A cooled photomultiplier looks into a monochromator through a round snout, and no light from the ventilated bay around them may enter at the joint. The snout is 30 mm in diameter and 4 mm long and stands on a flat module face 40 mm wide, its axis midway across and 20 mm below the top edge; it meets the monochromator's flat wall, whose nearest edge, rounded by 2 mm, is also 20 mm from the axis. Screw clearances can leave the snout up to 0.5 mm short of the wall, the module is pushed on along the axis, and 600 seals are needed a year.

The snout's end is metal against metal and may stand 0.5 mm off the wall, which is an open slot to a detector of single photons. A soft ring round the snout closes it, squeezed between the module's face and the wall.

The foam is 5.5 mm thick. With the snout home it is pressed to 4 mm, by 27%; with the snout 0.5 mm short it is still pressed by 1 mm. A ring only 4 mm thick would lose contact there.

The bore is 30 mm, to fit round the snout. The outside is 40 mm, as wide as the module's face, and gives light 5 mm of foam to cross, or 3 mm at the wall's rounded edge.

Both faces are flat, so the ring is die-cut from sheet. It is glued to the monochromator before the module is pushed on.

The model, in CadQuery:

```python
"""Tube seal."""

import cadquery as cq

SEAL_WIDTH = 5
SNOUT_D = 30
TUBE_SEAL = 5.5

outer = SNOUT_D + 2 * SEAL_WIDTH
inner = SNOUT_D
length = TUBE_SEAL

result = cq.Workplane("XY").circle(outer / 2).circle(inner / 2).extrude(length)
```
